Three clamp screws on our milling machine lock the table and the head slide while they are idle. Please design the handle that turns such a screw. The screw's head is 20 mm in diameter, with a reamed 10 mm cross hole right through it, 10 mm from its outer end. The handle sits in that hole and swings with the screw through about 40 degrees. Tightening takes 13 N m about the screw's axis, and an operator should manage this with 150 N at the handle's free end. His hands are wet with oil and coolant all day. Each machine has three, so we need 450 a year.

The torque sets the length: 13 N m / 150 N = 87 mm from the screw's axis. The handle is 99 mm long and starts at the far side of the head, so its tip stands 89 mm from the axis.

Its first 20 mm reach right through the hole. They are ground to 10.03 mm, and this press fit needs no thread or pin, because the hand pulls across the hole and not along it. The end that goes in first has a chamfer of 1.5 mm x 45 degrees. A sharp edge would shave the reamed hole, and at the hole's sides it would stand 1.3 mm proud of the round head, where a hand can catch on it. A chamfer of 1 mm would still leave a step of 0.3 mm there. This one starts just below the head's surface, and only its blunt inner rim stands 0.6 mm proud.

Beyond the head the rod is 9 mm thick. There the hand bends it with 150 N x 77 mm / 72 mm3 = 160 N/mm2, which plain free-cutting steel bears. The last 35 mm widen to about 15 mm with a rounded end, so that wet fingers don't slide off.

All of this is round, so it is turned from bar in 11SMnPb30, which cuts quickly. Chrome plating protects it from coolant and sweat. The ground 20 mm are masked and stay bare, because 0.01 to 0.02 mm of plating all round would raise the interference from 0.03 mm to between 0.05 and 0.07 mm.

The part in build123d (millimetres):

```python
"""Lock handle."""

from build123d import *

PRESS = 0.03
ADD = Mode.ADD
DATUM = Location()


def outline(points):
    """A sketch through (u, v) or (u, v, corner radius)."""
    with BuildSketch() as drawn:
        Polygon(*[p[:2] for p in points], align=None)
        for u, v, radius in (p for p in points if len(p) > 2 and p[2]):
            fillet(drawn.vertices().sort_by_distance((u, v, 0))[0], radius)
    return drawn.sketch


def turned(profile, mode=ADD, place=DATUM):
    """A profile (r, z) revolved about the place's z."""
    revolve(place * (Plane.XZ * outline(profile)), Axis(place.position, Plane(place).z_dir), mode=mode)


LOCK_HANDLES = {"Lock handle": 99, "Long lock handle": 148}
name = "Lock handle"

length = LOCK_HANDLES[name]
with BuildPart() as handle:
    # The chamfer leads into the hole, and starts below the round head's surface at the hole's sides
    turned([(0, 0), (3.5 + PRESS / 2, 0), (5 + PRESS / 2, 1.5), (5 + PRESS / 2, 20), (4.5, 22), (4.5, length - 35), (8, length - 4, 4), (0, length)])

result = handle.part
```
